- Right-hand side rail of a stepladder's climbing section. It leans back 17° and inward 3.6°, and must not conduct.
- Datum: its outer front corner at the floor; heights run along the rail.
- Five steps, 73.1 mm deep, fit inside it. Their 5 mm rivets lie 17 mm inboard of the outer side: in front at 289 mm and every 304.8 mm above, at the rear 22.3 mm higher. Step ends reach 11.5 mm past the rivets.
- On the same lines: foot brace, in front at 38 and 122 mm, at the rear at 60 mm (4.8 mm rivet); knee brace, in front at 1,432 mm.
- On the outer side, depth from the front and height: spreader pivot (5 mm shank) 29/1,068; cap rivets (5 mm) 16/1,810, 63/1,825 and 61/1,788.
- It stands on a level sole 9 mm above the floor, under a cap whose underside is 1,740 mm above the floor, both measured plumb.
- Worst bending: 200 N·m at the fourth step, with 1.5 times that to be survived.
- 100,000 a year, plus as many left-hand.

The steps need support front and back and a closed outer side, so the section is a channel open inward. Glass-fibre polyester does not conduct, and pultrusion gives the long constant section cheaply at this volume.

The step sets the web: 73.1 mm, plus 0.3 mm of play and two 3 mm walls, makes 79.4 mm. The flanges are 29 mm, which leaves 12 mm beyond the rivet line. The 3 mm web clears the step ends by about 2.5 mm. Outside corners have a 4.5 mm radius and inside ones 1.5 mm, so the wall stays even round the bend.

With the rivet holes taken out, the section modulus is about 7,700 mm³. At 1.5 times load, 300,000/7,700 = 39 MPa, low for this material.

Both ends are sawn level, so the foot stands flat on its sole. The top cut is 1,737 mm above the floor, 14 mm above the upper cap rivets. All 18 holes are drilled in one jig: 5.2 mm, and 4.9 mm for the 4.8 mm rivet.

The model, in CadQuery:

```python
"""Front rail right."""

from math import cos, radians, sin, tan
import cadquery as cq

HEIGHT = 1744
SPREAD = 1046
FRONT_BASE = 555
FRONT_LEAN = 17
FLARE = 3.6
FRONT_WEB = 79.4
FLANGE = 29
RAIL_CORNER = 4.5
GAUGE = 17  # from the web to the line of rivets in a flange
RAIL_WALL = 3
RAIL_TOP = 7
FIRST_STEP, STEP_PITCH, STEPS = 289, 304.8, 5  # 12 in pitch and 3 in tread of ANSI A14.5
STEP_PLAY = 0.3
CAP_RIVETS = (16, 21), (63, 21), (61, 55)  # depth in the rail, drop from the top
SPREADER_HEIGHT = 1011
SPREADER_DEPTH = 29
ARM_T = 2.66
ARM_STANDOFF = 1.6  # from the web
FRONT_KNEE = (94, 76)
FRONT_FOOT_RIVETS = (38, 122)
SOLE_TOP = 9
RIVET_HOLE, BLIND_HOLE = 5.2, 4.9
TAPER = tan(radians(FLARE))


def up_slope(height, depth, lean):
    return (height + depth * sin(radians(lean))) / cos(radians(lean))


def on_web(depth, slope, standoff=0):
    """A point of a rail's web, in the rail's own coordinates; with standoff, the foot of a point so far outside it."""
    return depth, slope / cos(radians(FLARE)) - standoff * TAPER


STEP_ALONG = [FIRST_STEP + k * STEP_PITCH for k in range(STEPS)]
STEP_DEPTH = FRONT_WEB - 2 * RAIL_WALL - STEP_PLAY
STEP_RISE = STEP_DEPTH * tan(radians(FRONT_LEAN))  # of its rear edge, up the slope
CAP_POINTS = [on_web(depth, up_slope(HEIGHT - drop, depth, FRONT_LEAN)) for depth, drop in CAP_RIVETS]
FRONT_PIN = on_web(SPREADER_DEPTH, up_slope(SPREADER_HEIGHT, SPREADER_DEPTH, FRONT_LEAN), ARM_STANDOFF + ARM_T / 2)

# The upright ladder's frame, seen from the leaning and flared rail
LADDER = (
    cq.Location((0, 0, 0), (0, 1, 0), FLARE)
    * cq.Location((-FRONT_BASE / 2, 0, 0))
    * cq.Location((0, 0, 0), (1, 0, 0), FRONT_LEAN)
    * cq.Location((0, SPREAD / 2, 0))
)


def rail_section(web, inner_flange):
    return (
        cq.Workplane("XY")
        .moveTo(-FLANGE, 0)
        .lineTo(-RAIL_CORNER, 0)
        .tangentArcPoint((0, RAIL_CORNER), relative=False)
        .lineTo(0, web - RAIL_CORNER)
        .tangentArcPoint((-RAIL_CORNER, web), relative=False)
        .lineTo(-inner_flange, web)
        .lineTo(-inner_flange, web - RAIL_WALL)
        .lineTo(-RAIL_CORNER, web - RAIL_WALL)
        .tangentArcPoint((-RAIL_WALL, web - RAIL_CORNER), relative=False)
        .lineTo(-RAIL_WALL, RAIL_CORNER)
        .tangentArcPoint((-RAIL_CORNER, RAIL_WALL), relative=False)
        .lineTo(-FLANGE, RAIL_WALL)
        .close()
    )


def holes(plane, origin, points, d):
    """Cutters through one wall of the rail."""
    return cq.Workplane(plane, origin=origin).pushPoints(points).circle(d / 2).extrude(2 * RAIL_WALL, both=True)


# Level cuts at the sole and under the top
between_ends = (
    cq.Workplane("XY", origin=(0, 0, SOLE_TOP))
    .box(4 * HEIGHT, 4 * HEIGHT, HEIGHT - RAIL_TOP - SOLE_TOP, centered=(True, True, False))
    .val()
    .moved(LADDER)
)

front_rivets = [(-GAUGE, z) for z in (*STEP_ALONG, *FRONT_FOOT_RIVETS, STEP_ALONG[-1] - FRONT_KNEE[1])]
rear_rivets = [(-GAUGE, z + STEP_RISE) for z in STEP_ALONG]
rear_blind_rivets = [(-GAUGE, FRONT_FOOT_RIVETS[0] + STEP_RISE)]

result = (
    rail_section(FRONT_WEB, FLANGE)
    .extrude(2 * HEIGHT)
    .intersect(cq.Workplane(obj=between_ends))
    .cut(holes("XZ", (0, 0, 0), front_rivets, RIVET_HOLE))
    .cut(holes("XZ", (0, FRONT_WEB, 0), rear_rivets, RIVET_HOLE))
    .cut(holes("XZ", (0, FRONT_WEB, 0), rear_blind_rivets, BLIND_HOLE))
    .cut(holes("YZ", (0, 0, 0), [*CAP_POINTS, FRONT_PIN], RIVET_HOLE))
)
```
